Turning a knob moves this part in and out to set 0.5 to 5 L/min of air, from supplies of 1 to 8 bar, and to shut it off; at 3 bar full flow should take at least two turns. Outward from the edge of a 1 mm seat hole, the brass housing has side outlets at 1 mm, a 4 mm seal bore from 1.1 to 9.3 and an M5 x 0.5 thread from 10.8 to 20.8, followed by a nut whose floor, with a 4.1 mm hole, stops the part at 22.8 after 3.5 mm of travel. With the valve shut, the knob's 4 mm bore spans 25.3 to 31.8, and an M3 cup-point screw bears from the side at 27.8. The seal is a 2.2 x 1 mm O-ring; a hard hand gives 0.6 N·m, or 1000 N on the seat. Make 10,000 yearly.

Metering and shutting want different shapes. A needle of 4° included angle, 1 mm at the root and 0.8 mm at the tip, opens slowly: 5 L/min at 3 bar takes about 2.5 turns. Shutting is left to a 120° cone behind it, which takes 1000 N without wedging.

The material is 303 stainless, turned from bar. Needle, seal groove and thread are cut in one chucking so that they run true.

The 3.95 mm piston starts 2 mm out, clear of the side outlets. Its groove is 2.35 mm in diameter and squeezes the ring by about 14%. This is the weakest section, at 230 MPa, within cold-drawn bar. The groove stays in the seal bore over the whole stroke.

The thread is 7 mm long and ends in a shoulder at 19.3 mm, which gives the 3.5 mm travel. A flat 1.5 mm from the axis and 5.5 mm long takes the set screw.

CAD program (CadQuery, mm):

```python
"""Needle stem."""

from math import radians, tan
import cadquery as cq

CHAMFER = 0.3
CHAMBER_DEPTH = 12.5
GLAND_GAP = 1.2
HEX_L = 6
SEAT_D = 1
SEAT_L = 1.5
NOSE_FLOOR = GLAND_GAP - CHAMBER_DEPTH
SEAT_Z = NOSE_FLOOR + SEAT_L
NUT_DEPTH = 7
STROKE = 3.5
THREAD_D = 5
THREAD_L = 7
TIP_D, NEEDLE_ANGLE, CONE_D, CONE_ANGLE = 0.8, 4, 2.5, 120
STEM_D, STEM_END, PISTON_Z = 3.95, 31.5, 2
GROOVE_Z = 3.6
GROOVE_D = 2.35
GROOVE_W = 1.3
FLAT_X, FLAT_L = 1.5, 5.5
TIP_Z, CONE_Z = ((d - SEAT_D) / 2 / tan(radians(angle / 2)) for d, angle in ((TIP_D, NEEDLE_ANGLE), (CONE_D, CONE_ANGLE)))
SHOULDER_Z = HEX_L + NUT_DEPTH - STROKE - SEAT_Z
THREAD_Z = SHOULDER_Z - THREAD_L


def half_section(*outline):
    """Sketch of a turned outline, given as (diameter, z) corners."""
    return cq.Workplane("XZ").polyline([(d / 2, z) for d, z in outline]).close()


neck, lead = (STEM_D - CONE_D) / 2, (THREAD_D - STEM_D) / 2
stem = half_section(
    (0, TIP_Z), (TIP_D, TIP_Z), (SEAT_D, 0), (CONE_D, CONE_Z), (CONE_D, PISTON_Z - neck), (STEM_D, PISTON_Z), (STEM_D, THREAD_Z),
    (THREAD_D, THREAD_Z + lead), (THREAD_D, SHOULDER_Z), (STEM_D, SHOULDER_Z), (STEM_D, STEM_END - CHAMFER),
    (STEM_D - 2 * CHAMFER, STEM_END), (0, STEM_END),
).revolve(360, (0, 0, 0), (0, 1, 0))

# O-ring groove
groove = (
    cq.Workplane("XY", origin=(0, 0, GROOVE_Z))
    .circle(THREAD_D / 2)
    .circle(GROOVE_D / 2)
    .extrude(GROOVE_W / 2, both=True)
)
stem = stem.cut(groove)

# Flat for the set screw
flat = cq.Workplane("XY", origin=(-FLAT_X - STEM_D, 0, STEM_END - FLAT_L)).box(
    STEM_D, STEM_D, FLAT_L, centered=(False, True, False)
)
result = stem.cut(flat)
```
